A floor robot has one start button in its glass lid. This part frames the button, hides the raw edge of the glass and guides the eye to it. Heights are from the top of the glass; all ovals share one centre.

- Glass: 2.5 mm thick, with an oval hole of 30.8 × 20.8 mm.
- Shell under the glass: an oval recess of 29.4 × 19.4 mm, whose floor lies 3.5 mm down. It is true to the button; the hole in the glass is not.
- Button: oval, 26 × 16 mm, tapering to 25.8 × 15.8 at its top, 0.9 mm above the glass. It moves 0.3 mm down and must not rub.
- A flat furniture underside that slides over the lid must not press the button.
- Nothing may stand more than 1.9 mm above the glass.
- Bright metallic look, wiped with a damp cloth.
- 500,000 a year.

The frame must take its position from the shell, not from the glass, so I give it a spigot that passes the glass and enters the recess. The spigot is 29.2 × 19.2 mm and 3.4 mm long, and ends 0.1 mm short of the recess floor, so the flange seats on the glass.

The flange is 33 × 23 mm and covers the edge of the hole by 1.1 mm all round, enough for a line of glue. It is 1.3 mm high, 0.4 mm above the button, so a flat surface rests on the frame first. A 0.7 mm chamfer lets things slide over it.

The opening is 26.5 × 16.5 mm at its foot and leaves a little over 0.25 mm round the button.

I mould it in plating-grade ABS and chrome it. That gives a hard, bright skin on a shape that would be costly to cut from metal at this number.

CAD program (OpenSCAD, mm):

```openscad
// Bezel. Levels count from the floor under the robot: the top of the glass is at z = 70.5.
// The ovals' centre is at x = 0, y = 82, and their length runs along y.

$fn = 96;

WALL = 2;
DRAFT = 0.6;
PLAY = 0.2;
DECK = 66;
GLASS_T = 2.5;
GLASS_TOP = DECK + WALL + GLASS_T;
BUTTON_Y = 82;
BUTTON_L = 26;
BUTTON_W = 16;
BEZEL_W = 3.5;
eps = 0.01;

// The button's oval, grown all round, from level z0 to z1; it narrows on the way by its draft.
// The chamfer is on the edge at z1.
module button_prism(grow, z0, z1, chamfer = 0) {
    dir = sign(z1 - z0);
    r0 = BUTTON_W / 2 + grow;
    r1 = r0 - abs(z1 - z0) * tan(DRAFT);
    side = [r1 + chamfer * sin(DRAFT), z1 - dir * chamfer * cos(DRAFT)];
    profile = chamfer > 0
        ? [[0, z0], [r0, z0], side, [r1 - chamfer, z1], [0, z1]]
        : [[0, z0], [r0, z0], [r1, z1], [0, z1]];

    hull()
        for (s = [-1, 1])
            translate([0, BUTTON_Y + s * (BUTTON_L - BUTTON_W) / 2, 0])
                rotate_extrude()
                    polygon(profile);
}

module bezel() {
    difference() {
        union() {
            button_prism(BEZEL_W, GLASS_TOP, GLASS_TOP + 1.3, chamfer = 0.7);
            button_prism(1.6, GLASS_TOP + eps, DECK + 1.1, chamfer = 0.3);
        }
        button_prism(PLAY + 0.05, DECK, GLASS_TOP + 2);
    }
}

bezel();
```
